Outdoors on a transformer's cover, three threaded copper stems bring out the 400 V phases. Each needs a terminal to which the site's flat busbars can be bolted. Heights are from the cover's top.

- Stem: M48 × 3, upright, ending at 250 mm. A nut on it reaches up to 158 mm.
- Busbars: upright, with four 18 mm holes on a 60 mm square.
- Current: 2887 A, continuous. The joint on the thread must have no play.
- Pull from the busbars: 1000 N, square to their face.
- Next phase: 250 mm away. The neutral, whose terminal is 94 mm wide, stands 200 mm from the last phase.
- Weather: rain, −25 to 40 °C.
- Quantity: 600 a year.

A clamp on a round thread and a flat palm have to be one conductor. Milled from solid, that needs a block of 112 × 104 × 213 mm, most of which would become chips. I cast it in brass by lost wax, then machine the thread and contact faces and tin it against weather.

The barrel is 90 mm high, starts 4 mm above the nut and takes 88 mm of thread. A 3 mm slit and two M12 pinch bolts through its ears close the thread on the stem, which removes the play.

The palm is 112 × 118 × 14 mm. Its front face lies 25 mm behind the stem's axis, 1 mm clear of the thread, so that the tap can pass.

The neck under the palm is 64 × 14 mm and carries 2887 / 896 = 3.2 A/mm². The pull acts 64 mm above it: 64,000 N mm / 2091 mm³ = 31 MPa, which cast brass bears well.

CAD program (build123d, mm):

```python
"""Phase flag. Heights count from the barrel's foot, which is 162 mm above the cover's top."""

from types import SimpleNamespace as Sizes
from build123d import *

PHASE = Sizes(stem=48, pitch=3, hole=90, skirt_d=152, neck_d=106, neck=55, shed_d=148, shed=68, body=88,
              cap_d=108, cap_h=39, cap_gasket=5, cord=8, washer_d=80, inner_d=130, tail=105, slot=35, palm_w=80, palm_z=1012, flex_r=24,
              clamp=162, barrel_d=68, barrel_h=90, ear_w=28, ear_out=65, bolt=12, bolt_out=46, bolt_pitch=44,
              flag_w=112, flag_h=118, flag_t=14, flag_up=95, holes=60)
FLAG_HOLE_D, FLAG_SLIT, FLAG_NECK, FLAG_BLEND, EAR_R, EAR_FOOT_R = 18, 3, 22, 4, 12, 20
FROM_FOOT = (Align.CENTER, Align.MIN)


def outline(corners, plane=Plane.XY):
    """A face through corners (u, v), or (u, v, radius) where one is rounded."""
    turn = sum(a[0] * b[1] - b[0] * a[1] for a, b in zip(corners, [*corners[1:], corners[0]]))
    with BuildSketch(plane) as sketch:
        Polygon(*[c[:2] for c in (corners if turn > 0 else corners[::-1])], align=None)
        for u, v, radius in (c for c in corners if len(c) == 3):
            fillet(sketch.vertices().sort_by_distance((u, v, 0))[0], radius)
    return sketch.sketch


def square_of(pitch_u, pitch_v, u=0, v=0):
    return [(u + i * pitch_u / 2, v + j * pitch_v / 2) for j in (-1, 1) for i in (-1, 1)]


def pinch_bolts(b):
    return [(-b.bolt_out, (b.barrel_h + side * b.bolt_pitch) / 2) for side in (-1, 1)]


def flag_holes(b):
    return square_of(b.holes, b.holes, 0, b.flag_up + b.flag_h / 2)


def flag_casting(b, stock=0):
    """Barrel, ears, shoulder and palm, with that stock on each contact face."""
    face, rear = b.stem / 2 + 1, b.barrel_d / 2 + 1
    back = face + b.flag_t
    with BuildPart() as flag:
        with BuildSketch() as barrel:
            Circle(b.barrel_d / 2)
            Rectangle(b.ear_w, b.ear_out, align=(Align.CENTER, Align.MAX))
            fillet(barrel.vertices().group_by(Axis.Y)[1], FLAG_BLEND)
        extrude(amount=b.barrel_h)
        extrude(outline([(rear, 0), (-b.ear_out, 0, EAR_FOOT_R), (-b.ear_out, b.barrel_h, EAR_R), (rear, b.barrel_h)], Plane.YZ),
                b.barrel_d, both=True, mode=Mode.INTERSECT)
        extrude(outline([(0, b.barrel_h), (0, b.barrel_h - FLAG_NECK), (back, b.barrel_h - FLAG_NECK, 10), (back, b.flag_up + 1),
                         (face, b.flag_up + 1), (face, b.barrel_h, 0.8)], Plane.YZ), b.barrel_d / 2 - 2, both=True)
        with BuildSketch(Plane.XZ.offset(stock - face)), Locations((0, b.flag_up)):
            RectangleRounded(b.flag_w, b.flag_h, 3, align=FROM_FOOT)
        extrude(amount=-b.flag_t - 2 * stock)
    return flag.part


b = PHASE

with BuildPart() as flag:
    add(flag_casting(b))
    Hole(b.stem / 2)
    Box(FLAG_SLIT, b.ear_out, b.barrel_h, align=(Align.CENTER, Align.MAX, Align.MIN), mode=Mode.SUBTRACT)
    with Locations(Plane.YZ), Locations(*pinch_bolts(b)):
        Hole((b.bolt + 1) / 2)
    with Locations(Plane.XZ), Locations(*flag_holes(b)):
        Hole(FLAG_HOLE_D / 2)

result = flag.part
```
